A robot carries a hand-held welding torch by its soft grip. This block supports the grip from the trigger side, and three straps close round it.

Datum: grip centre, z up along the handle, x away from the robot's axis.
- Grip: 36 mm across, straight for 70 mm; the trigger side is squarer than a circle. The trigger starts at z = −41.
- Arm face at x = −22, with M6 nuts behind it at y ±15, z 0 and ±17.5. 5 mm pins at y 17, z 27.5 and y −17, z −27.5.
- Straps at z 0 and ±25.5, with M6 × 20 screws at y ±27.5, heads seated at x = 3.5. Their undersides lie at x = −2 out to y ±27.5, and at −0.5 beyond. They must never touch this block.
- Each strap screw pulls 167 N. A hand may push the grip sideways with 150 N, and a knock on the torch's tip may twist it with 5.7 N m.
- Air to 40 °C near an arc; insulating. Build 60 a year.

The grip's shape decides this part. The saddle follows its squarer trigger side, so the torch is held against twisting by form as well as friction. Its half width is 17.9 mm, 0.1 under the grip's, to press lightly into the soft skin.

ASA filament insulates and stands the heat near the arc. Printing with the saddle's axis upright keeps the straps' pull along the layers.

- **Height 70 mm:** it supports the whole straight grip and ends 6 mm before the trigger.
- **Gap:** the front face is sunk to x = −3.5 between two edge ridges at −2. That leaves 1.5 mm under the straps, so they can always be tightened further.
- **Arm screws:** their heads sit in deep counterbores under the torch, on 3.5 mm of floor.
- **Strap nuts:** they slide in from the sides through slots that run 22° downhill, so they stay in while the straps are off. Over 7 mm of plastic lies between each nut and the front face.
- **Pins:** two reamed holes in the back locate the block.

The part in FreeCAD (millimetres):

```python
"""Cradle. A saddle cut to the belly of the torch's grip. Between the ridges along its edges, its face is sunk to clear the straps' lands."""

import math
import FreeCAD as App
import Part
from FreeCAD import Vector

NUT = {5: (8, 4.7), 6: (10, 5.2)}  # ISO 4032: across flats, height
PIN_D, PIN_L, PIN_ROOM = 5, 10, 0.2  # ISO 2338 m6, half in each piece, in reamed H7 holes
CLEAR = {3: 3.4, 5: 5.5, 6: 6.6}  # clearance holes
SLOT_PLAY, SLOT_EXTRA, SLOT_LEAD = 0.35, 0.5, 0.3  # nut slots: across flats, in height; lead-in, here on the pin holes only
EDGE = 0.5  # broken edges of printed pieces
TIP_ROOM = 1
WIDTH = 68  # of arm, cradle and straps
PAD_X = 100
PAD_EDGE = 1.5
PAD_NUT_PITCH = 17.5
PAD_NUT_Y = 15
PAD_PIN_Y = 17
PAD_PIN_Z = 27.5
GRIP_X = 122
GRIP_R = 17.9
BELLY = 0.7
CRADLE_T, CRADLE_H = 20, 70
CRADLE_FLOOR = 3.5
CRADLE_BORE = 11.2
STRAP_PITCH = 25.5
EAR_T = 4.8
SPOT_DEPTH = 0.8
RIDGE_Y, EAR_GAP = 31, 1.5  # the cradle's face is sunk between its ridges, so that the gap under the ears stays open
STRAP_SCREW_Y, STRAP_SCREW_L = 27.5, 20
CRADLE_NUT_X, SLOT_TILT = -10.6, 22  # the slots run downhill, so that the nuts stay in
CRADLE_BACK = PAD_X - GRIP_X
THREE, SIDES = (1, 0, -1), (-1, 1)
PAD_SCREWS = [(side * PAD_NUT_Y, k * PAD_NUT_PITCH) for side in SIDES for k in THREE]
STRAP_SCREWS = [(side * STRAP_SCREW_Y, k * STRAP_PITCH) for k in THREE for side in SIDES]
PAD_PINS = [(side * PAD_PIN_Y, side * PAD_PIN_Z) for side in SIDES]
PIN_DEEP = PIN_L / 2 + PIN_ROOM
CRADLE_NUTS = [(Vector(CRADLE_NUT_X, y, z), SLOT_TILT if y > 0 else 180 - SLOT_TILT) for y, z in STRAP_SCREWS]
X_AXIS = Vector(1, 0, 0)


def outline(points):
    """A face through the corners."""
    corners = [Vector(*p) for p in points]
    return Part.Face(Part.makePolygon(corners + corners[:1]))


def nut_slot(seat, angle, thread, mouth):
    """A hexagonal seat, open to one side at an angle about x. Here the mouth is set beyond the block's side, so the slot runs right out."""
    flats, height = NUT[thread][0] + SLOT_PLAY, NUT[thread][1] + SLOT_EXTRA
    corner = flats / math.sqrt(3)
    profile = outline([
        (0, mouth + 4, -flats / 2),
        (0, mouth + 4, flats / 2),
        (0, -corner / 2, flats / 2),
        (0, -corner, 0),
        (0, -corner / 2, -flats / 2),
    ])
    slot = profile.extrude(Vector(-height, 0, 0))
    return slot.transformed(App.Placement(seat, App.Rotation(X_AXIS, angle)).toMatrix())


def pin_holes(x, spots):
    """Reamed holes for the dowel pins, each with its lead-in."""
    holes = []
    for y, z in spots:
        base = Vector(x, y, z)
        holes.append(Part.makeCylinder(PIN_D / 2, PIN_DEEP, base, X_AXIS))
        holes.append(Part.makeCone(PIN_D / 2 + SLOT_LEAD, PIN_D / 2, SLOT_LEAD, base, X_AXIS))
    return holes


def grip_section():
    """The half of the grip's section that lies in the cradle."""
    r, full = GRIP_R, GRIP_R * BELLY
    poles = [(0, -r), (-full, -r), (-r, -full), (-r, full), (-full, r), (0, r)]
    curve = Part.BSplineCurve()
    curve.buildFromPolesMultsKnots([Vector(x, y, 0) for x, y in poles], [4, 2, 4], [0, 1, 2], False, 3)
    chord = Part.LineSegment(Vector(0, r, 0), Vector(0, -r, 0))
    return Part.Face(Part.Wire([curve.toShape(), chord.toShape()]))


face = CRADLE_BACK + CRADLE_T
sunk = face - EAR_GAP
section = outline([
    (CRADLE_BACK, -WIDTH / 2, 0),
    (face - PAD_EDGE, -WIDTH / 2, 0),
    (face, -WIDTH / 2 + PAD_EDGE, 0),
    (face, -RIDGE_Y, 0),
    (sunk, -RIDGE_Y, 0),
    (sunk, RIDGE_Y, 0),
    (face, RIDGE_Y, 0),
    (face, WIDTH / 2 - PAD_EDGE, 0),
    (face - PAD_EDGE, WIDTH / 2, 0),
    (CRADLE_BACK, WIDTH / 2, 0),
])
section = section.cut(grip_section()).Faces[0]

upper = section.extrude(Vector(0, 0, CRADLE_H / 2))
lower = section.extrude(Vector(0, 0, -CRADLE_H / 2))
cradle = upper.fuse(lower).removeSplitter().Solids[0]
end_edges = [e for e in cradle.Edges if abs(abs(e.CenterOfMass.z) - CRADLE_H / 2) < 1e-4]
cradle = cradle.makeChamfer(EDGE, end_edges)

cuts = []
for y, z in PAD_SCREWS:
    cuts.append(Part.makeCylinder(CLEAR[6] / 2, CRADLE_T, Vector(CRADLE_BACK, y, z), X_AXIS))
    cuts.append(Part.makeCylinder(CRADLE_BORE / 2, CRADLE_T - CRADLE_FLOOR, Vector(CRADLE_BACK + CRADLE_FLOOR, y, z), X_AXIS))
strap_hole = STRAP_SCREW_L - EAR_T + SPOT_DEPTH + TIP_ROOM
for y, z in STRAP_SCREWS:
    cuts.append(Part.makeCylinder(CLEAR[6] / 2, strap_hole, Vector(face - strap_hole, y, z), X_AXIS))
cuts += [nut_slot(seat, angle, 6, WIDTH / 4) for seat, angle in CRADLE_NUTS]
cuts += pin_holes(CRADLE_BACK, PAD_PINS)

result = cradle.cut(cuts)
Part.show(result)
```
